All leads of a palletizing arm unplug at one plate, which closes a cast box at the back of its base. 300 are needed a year. Positions are in mm from the box's centre.

- Box: rim 191 high, 286 wide at the foot and 279 at the top, opening 236 × 147, M5 threads at x 0, ±128 and y 0, ±83, none in the middle. A foam gasket lies between.
- Outside: two lever-locked sockets, each with a 112 × 35 cut-out and four M4 screws at ±65, ±16 about its centre; flange 140 × 43. One air coupling, M10×1.
- Inside: a circuit board 62 × 90 on four M3 studs at ±26, ±40 about its centre; a cable bracket on two M6 studs 32 apart, close behind the sockets; an M6 earth stud.
- Everything inside must pass the opening.
- Fitters pull hard on the plugs. Dust and splashes must stay out.

A flat plate with many holes suits the laser, and S235 takes threads and press-in studs. At 4 mm it gives the sockets' M4 screws nearly six turns of thread, and it stays stiff between screws when someone pulls a plug.

It measures 277 × 187, a little inside the box's rim. Eight screws through Ø5.5 holes press the foam down all round.

The sockets lie one above the other, at x −25 and y ±38. That leaves a strip 41 high between their cut-outs for the cable bracket's studs, so the leads are gripped right behind the sockets. The board goes beside them at x 82, where its edge at 113 still passes the opening's 118. The air coupling sits above it and the earth stud on the other side.

The studs' holes are reamed to Ø3 and Ø6 for their press fit. The plate is tumbled to take off the laser's burr, then painted black. The stud holes and the M4 threads are plugged for this, because paint would spoil their fit. On the inside a spot of Ø14 round the earth stud's hole is masked, so that the earth terminal meets bare steel.

CAD program (CadQuery, mm):

```python
"""Connector plate."""

import cadquery as cq

CLEAR = {3: 3.4, 4: 4.5, 5: 5.5, 6: 6.6, 8: 9, 10: 11, 12: 13.5, 16: 17.5}
SHEET = 4

PLATE_SCREWS = [(y, z) for y in (-128, 0, 128) for z in (-83, 0, 83) if y or z]  # about the box's middle
CORNERS = [(sx, sy) for sx in (-1, 1) for sy in (-1, 1)]
BRACKET_HOLES = 16
AIR_HOLE = 10.5
LEAD_STUD = 10
PLATE_SIZE = (277, 187)
HAN_AT, HAN_CUTOUT, HAN_SCREWS = [(-25, 38), (-25, -38)], (112, 35), (65, 16)  # size 24 B bulkhead housings
BOARD_AT = (82, -20)
BOARD_HOLES = (26, 40)
AIR_AT, EARTH_AT, LEAD_BRACKET_AT = (85, 52), (-104, 0), (-25, 17)
LEAD_STUDS = [(LEAD_BRACKET_AT[0] + s * BRACKET_HOLES, LEAD_BRACKET_AT[1] - LEAD_STUD) for s in (-1, 1)]
HAN_HOLES = [(x + a * HAN_SCREWS[0], y + b * HAN_SCREWS[1]) for x, y in HAN_AT for a, b in CORNERS]
BOARD_STUDS = [(BOARD_AT[0] + a * BOARD_HOLES[0], BOARD_AT[1] + b * BOARD_HOLES[1]) for a, b in CORNERS]

cutouts = cq.Workplane("XY").pushPoints(HAN_AT).rect(*HAN_CUTOUT).extrude(SHEET).edges("|Z").fillet(3)

result = (
    cq.Workplane("XY")
    .rect(*PLATE_SIZE)
    .extrude(SHEET)
    .edges("|Z")
    .fillet(5)
    .cut(cutouts)
    .faces(">Z")
    .workplane(origin=(0, 0, SHEET))
    .pushPoints(PLATE_SCREWS)
    .hole(CLEAR[5])
    .pushPoints(HAN_HOLES)
    .hole(4)
    .pushPoints([AIR_AT])
    .hole(AIR_HOLE)
    .pushPoints(BOARD_STUDS)
    .hole(3)
    .pushPoints([EARTH_AT, *LEAD_STUDS])
    .hole(6)
)
```
